A user steps through an ammeter's readings with this button, which passes a fingertip's push to a small switch. Heights are from the outer face of the meter's case. The case wall is 2 mm thick and has a 4.5 mm hole, with a dish round it 8.6 mm wide and 0.8 mm deep. The switch's plunger, 3.5 mm across, has its top 4.0 mm below the outer face, in line with the hole. It needs 1.6 N, travels 0.25 mm and returns by itself.

The button goes in from inside before the circuit board, and must not fall out of the front or hold the switch down. A fingertip must be able to follow it through its full travel. Indoor use, 20,000 a year.

With 1.6 N to carry, strength decides nothing here; the heights do. The button is 4.3 mm tall. Resting on the plunger it stands 0.3 mm above the case, and fully pressed it is about flush, with the dish leaving room for the fingertip.

The stem is 4.2 mm, for 0.15 mm of clearance all round in the hole. A 6.6 mm flange at the bottom is too wide to pass, so the case traps the button once the board is in. The flange is 1.7 mm thick and ends 0.3 mm under the wall, so normal errors in the parts don't press the switch.

I mould it in PC-ABS V0, parted and gated at the flange, where no mark shows. The top edge is rounded to 0.5 mm. It needs no spring, since the switch returns it.

CAD program (CadQuery, mm):

```python
"""Button. Stands on the switch; its flange keeps it under the case wall.

z = 0 is its underside, 4 mm below the case's outer face, and z points outward.
CASE_PROUD and BOARD_TOP are heights above the front of the strip that the meter is built into.
"""

import cadquery as cq

CASE_PROUD = 22
CASE_T = 2
BUTTON_D = 4.2
BOARD_TOP = 13
BUTTON_FLANGE = 6.6
BUTTON_PLAY = 0.3
SWITCH_H = 5

seat = BOARD_TOP + SWITCH_H
flange = (
    cq.Workplane("XY")
    .circle(BUTTON_FLANGE / 2)
    .extrude(CASE_PROUD - CASE_T - seat - BUTTON_PLAY)
)
stem = (
    cq.Workplane("XY")
    .circle(BUTTON_D / 2)
    .extrude(CASE_PROUD + 0.3 - seat)
    .faces(">Z")
    .edges()
    .fillet(0.5)
)

result = flange.union(stem)
```
